Left panel of a two-panel glider wing; pulls off by hand. Datum: centre plane x 0, nose y 0, ground z 0, mm.

- Sleeve: takes a root 166 × 17, y 275–441, flat underside z 138. Web at x ±0.6 with 0.8 corner radii; 6.4 bosses at x 0, y 419 and 432.
- Spar: 6 × 570 tube, centred on x 0, y 315, z 148.5; cover 8.4 wide.
- Snap key: 38 wide, 2 thick, x 15–38, y 382, underside z 140.
- Root plug and socket: y 330.
- Servo: 22.8 × 12.2 × 22.7, on its side, output y 337, rod x 286.
- Carbon strip: 280 × 5 × 1, from x 210, y 368.
- Aileron: x 216–556, hinge y 410, ±20°; hinges 35, 170, 305 along it.
- Two 1.5 sheets finish the underside.
- Half span at most 775.
- Lift: 12.5 N. Both panels need 0.2 m².
- 5,000 a year; low mass.

Bead foam gives a thick, light aerofoil in one moulding, parted along the leading and trailing edges. Our foam weighs 150 g a litre, so a solid panel of about 1.1 litres would weigh 170 g. I core it from below, with a 3.2 mm roof and ribs; the sheets close it flush.

The panel reaches x 694, which gives a pair 0.206 m². The section has a flat underside, and the seats for spar, servo, strip and lead are all moulded into it from below. Trailing edges are 3.2 mm, the least the beads fill. The foam over the servo's rear ear needs as much. The wing is 14.8 mm thick there, so a recess that took the servo flush, 12.25 mm deep, would leave 2.5 mm, 0.7 mm too little. I make the recess 11.55 mm deep, which leaves 3.2 mm; the servo stands 0.7 mm proud of the underside, where no sheet covers it.

The root is parallel to x 208, then rises at 3.1° for stability in roll. The root face stands 0.6 mm off the web to clear its rounded corners, and a notch clears the bosses.

The spar ends at x 285, where the bending moment is still about 1.3 N m. The strip's groove starts at x 210, so both overlap by 75 mm.

A 13° bevel on the wing and another on the aileron leave room for 20° up.

The part in build123d (millimetres):

```python
"""Left wing."""

import functools
import math
from build123d import *

GLUE = 0.05
SHUT_OFF = 3  # lean of the edges of side openings, where the halves of a mould shut on each other
WING_Z, WING_LE, WING_TE, WING_T = 138, 275, 441, 17  # flat underside; edges and thickness at the root
KINK_X, DIHEDRAL = 208, 3.1
EDGE_T = 3.2  # trailing edges: the least that the beads fill
PANEL = ((KINK_X, WING_LE, WING_TE, WING_T, 0), (564, 302, WING_TE, 14.5, 0))
TIP = (
    PANEL[-1], (582, 304, 441, 14, 0), (600, 310, 441.5, 13, 1.8), (620, 319, 442, 12, 5), (640, 332, 443, 10.5, 9),
    (660, 352, 444, 9, 13.5), (675, 373, 444, 7.5, 18), (685, 392, 443, 6.2, 21), (691, 408, 440, 5.2, 22.6), (694, 419, 433, 4.6, 23.4),
)
UPPER = ((1, 0.11), (0.9, 0.27), (0.8, 0.43), (0.7, 0.59), (0.6, 0.75), (0.5, 0.88), (0.4, 0.97), (0.3, 1), (0.2, 0.97), (0.12, 0.87), (0.06, 0.71), (0.02, 0.53))
NOSE = ((0, 0.3), (0.008, 0.17), (0.028, 0.06), (0.055, 0.012), (0.085, 0))
AILERON_X, AILERON_L, HINGE_Y, HINGE_UP = 216, 340, 410, 0.5
HINGE_GAP, HINGE_LAND, END_GAP, BEVEL = 0.8, 0.8, 1.5, 13
AILERON_HINGES = (35, 170, 305)
HORN_S = 70
SPAR_Y = 315
SPAR_Z = 148.5
SPAR_D = 6
SPAR_L = 570
COVER_LEDGE = 1.2
STRIP_H, STRIP_T, STRIP_L, STRIP_S, STRIP_Y = 5, 1, 280, 134, 368  # on edge; carries the outer panel past the spar's end
GROOVE_Y, GROOVE_W, GROOVE_H = 330, 7.7, 7  # takes the servo's lead; its plug is glued in at the root
ROOF_T, RIB_T, SHEET_T, LEDGE = 3.2, 3.3, 1.5, 2
INNER_SHEET_FROM = 7
OUTER_SHEET_TO = 581
SHEET_KINK_GAP = 2
INNER_SHEET_Y, OUTER_SHEET_Y, RIB_XS = 415, 405.5, (122, 386, 485)
WING_SERVO_Y = 337
SERVO_PROUD = 0.7  # the servo stands out of the underside, so that the beads fill the roof over its rear ear
SIGHT_X, SIGHT_D = 280, 3  # small hole over each servo's arm
SLEEVE_WEB = 1.2
ROOT_GAP = 0.6
SERVO_PLUG = (2.5, 7.6, 14)
ROOT_SOCKET = (5, 10.4, 10.4)
ROOT_SOCKET_DEPTH = 6
KEY_Y = 382
KEY_Z = 140
KEY_T = 2
KEY_W = 38
KEY_TO = 38
LEAF_W = 10
LEAF_L = 11
LEAF_T = 0.6
KNUCKLE_D = 2
STOPPER_ROD_Z = 2.6
STOPPER_PLAY = 0.1
SERVO_L, SERVO_W, SERVO_UP, SERVO_DOWN, SERVO_AXIS = 22.8, 12.2, 6.8, 15.9, 6.1
EARS_L = 32.3
EAR_T = 2.5
COLLAR_H = 4
ARM_TOP = 15
SERVO_MID = SERVO_AXIS - SERVO_L / 2
ROD_OVER_EARS = ARM_TOP + STOPPER_PLAY + STOPPER_ROD_Z
FOOT_SCREW_YS = (419, 432)
BOSS_D = 6.4
UP = (Align.CENTER, Align.CENTER, Align.MIN)


def tan(degrees):
    return math.tan(math.radians(degrees))


def polar(length, degrees):
    return length * math.cos(math.radians(degrees)), length * math.sin(math.radians(degrees))


def station(rows, s):
    """The faired lines at s, counted in rows."""
    k = min(int(s), len(rows) - 2)
    t = s - k
    run = [[2 * a - b for a, b in zip(rows[0], rows[1])], *rows, [2 * a - b for a, b in zip(rows[-1], rows[-2])]]
    weights = ((1 - t) ** 3, 3 * t**3 - 6 * t * t + 4, -3 * t**3 + 3 * t * t + 3 * t + 1, t**3)
    return [sum(w * v for w, v in zip(weights, column)) / 6 for column in zip(*run[k : k + 4])]


def faired(rows):
    return [station(rows, step / 2) for step in range(2 * len(rows) - 1)]


def pocket(xs, ys, floor, mouth, draft=2):
    """A drafted block that has the given size at its floor and widens toward its mouth."""
    rims = []
    for z, more in ((floor, 0), (mouth, abs(mouth - floor) * tan(draft))):
        (x0, x1), (y0, y1) = sorted(xs), sorted(ys)
        rims.append(Wire.make_polygon([(x0 - more, y0 - more, z), (x1 + more, y0 - more, z), (x1 + more, y1 + more, z), (x0 - more, y1 + more, z)]))
    return Solid.make_loft(rims, ruled=True)


def recess(corners, floor, mouth=-4, draft=2):
    """A drafted block of any outline, which has its size at its floor."""
    rim = Wire.make_polygon([(x, y, floor) for x, y in corners])
    wider = rim.offset_2d(abs(mouth - floor) * tan(draft), kind=Kind.INTERSECTION)
    return Solid.make_loft([rim, Pos(0, 0, mouth - floor) * wider], ruled=True)


def about(middle, size):
    return middle - size / 2, middle + size / 2


def underside(x):
    return WING_Z + max(abs(x) - KINK_X, 0) * tan(DIHEDRAL)


def airfoil(x, lead, trail, thick, curl=0, grow=0, z=None):
    """The wing's section at x, moved outward by grow."""
    z = (underside(x) if z is None else z) + curl
    chord, blunt = trail - EDGE_T / 2 - lead, EDGE_T - UPPER[0][1] * thick
    points = [Vector(x, lead + chord * u, z + v * thick + blunt * u**4) for u, v in UPPER] + [Vector(x, lead + chord * u, z + v * thick) for u, v in NOSE]
    runs = [-math.sqrt(u) for u, _ in UPPER] + [math.sqrt(u) for u, _ in NOSE]
    ways = [(points[1] - points[0]) / (runs[1] - runs[0]), Vector(0, 2 * runs[-1] * chord, 0)]
    curve = Edge.make_spline(points, ways, parameters=runs, scale=False)
    if grow:
        curve = Edge.make_spline([p + curve.tangent_at(p).cross(Vector(1, 0, 0)) * grow for p in points], ways, parameters=runs, scale=False)
    heel = Vector(x, lead + chord, z - grow)
    return Wire([curve, Edge.make_line(curve @ 1, heel), Edge.make_three_point_arc(heel, (x, trail + grow, z + EDGE_T / 2), curve @ 0)])


def root_section(x, grow=0):
    return airfoil(x, WING_LE, WING_TE, WING_T, grow=grow, z=WING_Z)


@functools.cache
def wing_body():
    """The left wing's outer shape: a parallel root, a tapered panel and the curled tip."""
    panels = Solid.make_loft([root_section(-5), *(airfoil(*row) for row in PANEL)], ruled=True)
    return panels.fuse(Solid.make_loft([airfoil(*row) for row in faired(TIP)]))


def aileron_frame(side):
    run, rise = polar(1, DIHEDRAL)
    return Plane((side * AILERON_X, HINGE_Y, underside(AILERON_X) + HINGE_UP), (run, 0, side * rise), (-side * rise, 0, run)).location


def hinge_bevel(xs, way, both=False, end_draft=5):
    """What lies behind (way 1) or ahead of (way -1) a bevelled hinge edge, between two end faces, in a hinge frame."""
    rims = []
    for z in (-12, -HINGE_LAND, HINGE_LAND, 12):
        slant = max(abs(z) - HINGE_LAND, 0) if both or z > 0 else 0
        y, more = -way * (HINGE_GAP / 2 + slant * tan(BEVEL)), slant * tan(end_draft)
        rims.append(Wire.make_polygon([(xs[0] - more, y, z), (xs[1] + more, y, z), (xs[1] + more, way * 200, z), (xs[0] - more, way * 200, z)]))
    return Solid.make_loft(rims, ruled=True)


def hinge_seats(places):
    """Recesses for the hinge leaves, and notches for their knuckles."""
    leaves = [pocket(about(x, LEAF_W + 0.2), about(0, 2 * LEAF_L + 0.2), LEAF_T / 2, -6, 4) for x in places]
    return leaves + [pocket(about(x, LEAF_W + 0.4), about(0, KNUCKLE_D + 0.8), -1.5, 9, 4) for x in places]


ROOT_PLUG_Z = WING_Z + GROOVE_H - GLUE - SERVO_PLUG[0] / 2
ROOT_PLUG_X = SLEEVE_WEB / 2 + ROOT_SOCKET[2] - ROOT_SOCKET_DEPTH
COVER_TOP, COVER_W = SPAR_Z - SPAR_D / 2 - GLUE, SPAR_D + 2 * COVER_LEDGE


def spar_channel():
    return pocket((-4, SPAR_L / 2 + 0.3), about(SPAR_Y, SPAR_D + 0.1), SPAR_Z + SPAR_D / 2 + GLUE, WING_Z - 4, 1.5)


def cover_rebate(play=0, start=-4):
    return pocket((start, SPAR_L / 2 + 2 - play), about(SPAR_Y, COVER_W - 2 * play), COVER_TOP, WING_Z - 4, 1.5)


SERVO_EARS_S, STRIP_Z = HORN_S - ROD_OVER_EARS, SHEET_T + GLUE - HINGE_UP
SERVO_BLOCK = (AILERON_X + SERVO_EARS_S - SERVO_DOWN - 14, AILERON_X + HORN_S + 11, WING_SERVO_Y - SERVO_MID + EARS_L / 2 + 4.5)  # solid round the servo: from x, to x, back to y


def panel_frame(side, dihedral):
    """The underside of a wing panel."""
    return Pos(side * KINK_X, 0, WING_Z) * Rot(0, -side * dihedral, 0) * Pos(-side * KINK_X, 0, 0)


INNER_PANEL, OUTER_PANEL = panel_frame(1, 0), panel_frame(1, DIHEDRAL)


def flat_from(x):
    """Where the flat of the underside begins."""
    lead = WING_LE + max(x - KINK_X, 0) * (PANEL[1][1] - WING_LE) / (PANEL[1][0] - KINK_X)
    return lead + NOSE[-1][0] * (WING_TE - lead)


def inner_sheet_outline():
    start, end, key_x, key_y = INNER_SHEET_FROM, KINK_X - SHEET_KINK_GAP, KEY_TO + RIB_T + 0.7, KEY_Y - KEY_W / 2 - RIB_T - 0.7
    return [(start, flat_from(0)), (end, flat_from(0)), (end, INNER_SHEET_Y), (key_x, INNER_SHEET_Y), (key_x, key_y), (start, key_y)]


def outer_sheet_outline():
    start, (left, right, back), spar = KINK_X + SHEET_KINK_GAP, SERVO_BLOCK, SPAR_Y + COVER_W / 2 + RIB_T + 0.5
    front = [(start, spar), (left, spar), (left, back), (right, back), (right, flat_from(right)), (OUTER_SHEET_TO, flat_from(OUTER_SHEET_TO) + 1)]
    half, ahead = LEAF_W / 2 + RIB_T + 0.7, HINGE_Y - LEAF_L - RIB_T - 0.4
    notches = [(AILERON_X + s + x, y) for s in AILERON_HINGES[::-1] for x, y in ((half, OUTER_SHEET_Y), (half, ahead), (-half, ahead), (-half, OUTER_SHEET_Y))]
    return [*front, (OUTER_SHEET_TO, OUTER_SHEET_Y), *notches, (start, OUTER_SHEET_Y)]


def sheet_rebates():
    return [panel * recess(outline, SHEET_T + GLUE) for panel, outline in ((INNER_PANEL, inner_sheet_outline()), (OUTER_PANEL, outer_sheet_outline()))]


@functools.cache
def wing_bays():
    """The hollows under the roof: inside the sheets' ledges, between the ribs and the walls of the spar channel."""
    rib, wall = RIB_T / 2 + 0.6, COVER_W / 2 + RIB_T + 0.7
    inner, outer = (Face(Wire.make_polygon(outline).offset_2d(-LEDGE - 0.6, kind=Kind.INTERSECTION)) for outline in (inner_sheet_outline(), outer_sheet_outline()))
    ribs = [Pos(x, SPAR_Y) * Face.make_rect(2 * rib, 400) for x in (*RIB_XS, SERVO_BLOCK[1])]
    plug_seat = Pos(0, GROOVE_Y - RIB_T) * Face.make_rect(2 * (ROOT_PLUG_X + SERVO_PLUG[2]), ROOT_SOCKET[1] + 4 * RIB_T + 4)
    room = Pos(0, 0, -ROOF_T) * wing_body()
    plans = [(INNER_PANEL, inner.cut(*ribs, plug_seat, Pos(0, SPAR_Y) * Face.make_rect(2 * SPAR_L, 2 * wall))), (OUTER_PANEL, outer.cut(*ribs))]
    bays = [panel * recess([((edge @ 0).X, (edge @ 0).Y) for edge in face.outer_wire().order_edges()], WING_T, draft=1.5) for panel, plan in plans for face in plan.faces()]
    return [room.intersect(bay).solid() for bay in bays]


def wing_pockets():
    """All that is moulded into the left wing's underside."""
    ears, axis, roof, low = SERVO_EARS_S, WING_SERVO_Y - HINGE_Y, SERVO_W - SERVO_PROUD - HINGE_UP + GLUE, -4
    in_panel = [
        pocket((ears - SERVO_DOWN - GLUE, ears + ARM_TOP + 1.5), about(axis - SERVO_MID, SERVO_L + 2 * GLUE), roof, low, 5),
        pocket((ears - GLUE, ears + EAR_T + GLUE), about(axis - SERVO_MID, EARS_L + 2 * GLUE), roof, low, 5),
        pocket((ears + SERVO_UP + COLLAR_H - 1, HORN_S + 6), about(axis, 18), roof - 1, low, 5),
        pocket((ears - SERVO_DOWN - 10, ears - SERVO_DOWN + 7), (axis - 13.5, axis - 5), 8.5, low, 5),
        pocket(about(STRIP_S, STRIP_L + 0.6), about(STRIP_Y - HINGE_Y, STRIP_T + 0.1), STRIP_Z + STRIP_H + GLUE, low, 1),
    ]
    return [
        spar_channel(),
        cover_rebate(),
        pocket((-4, SLEEVE_WEB / 2 + ROOT_SOCKET[2] + 0.5), (SPAR_Y, GROOVE_Y + ROOT_SOCKET[1] / 2 + 0.6), ROOT_PLUG_Z + ROOT_SOCKET[0] / 2 + 0.6, WING_Z - 4),
        pocket((-4, AILERON_X + ears - SERVO_DOWN - 7), about(GROOVE_Y, GROOVE_W), WING_Z + GROOVE_H, WING_Z - 4),
        pocket((-4, KEY_TO + 0.1), about(KEY_Y, KEY_W + 0.1), KEY_Z + KEY_T, WING_Z - 4),
        *(aileron_frame(1) * tool for tool in in_panel),
        *sheet_rebates(),
        *wing_bays(),
    ]


def past_root():
    """All that lies inboard of the wing's root face, into which its channels open."""
    return pocket((-30, SLEEVE_WEB / 2 + ROOT_GAP), about(SPAR_Y, 400), WING_Z - 1, WING_Z + 30, SHUT_OFF)


@functools.cache
def make_left_wing():
    frame = aileron_frame(1)
    notch = pocket((-30, BOSS_D / 2 + 0.6), (FOOT_SCREW_YS[0] - BOSS_D, WING_TE + 10), WING_Z - 1, WING_Z + 30, 1)  # clears the sleeve's bosses
    with BuildPart() as wing:
        add(wing_body())
        add([past_root(), notch], mode=Mode.SUBTRACT)
        add(frame * hinge_bevel((-END_GAP / 2, AILERON_L + END_GAP / 2), 1), mode=Mode.SUBTRACT)
        add([frame * seat for seat in hinge_seats(AILERON_HINGES)], mode=Mode.SUBTRACT)
        add(wing_pockets(), mode=Mode.SUBTRACT)
        with Locations((SIGHT_X, WING_SERVO_Y, underside(SIGHT_X) + SERVO_W - 2)):
            Cone(SIGHT_D / 2 - 0.2, SIGHT_D / 2 + 0.1, 8, align=UP, mode=Mode.SUBTRACT)
    return wing.part


result = make_left_wing()
```
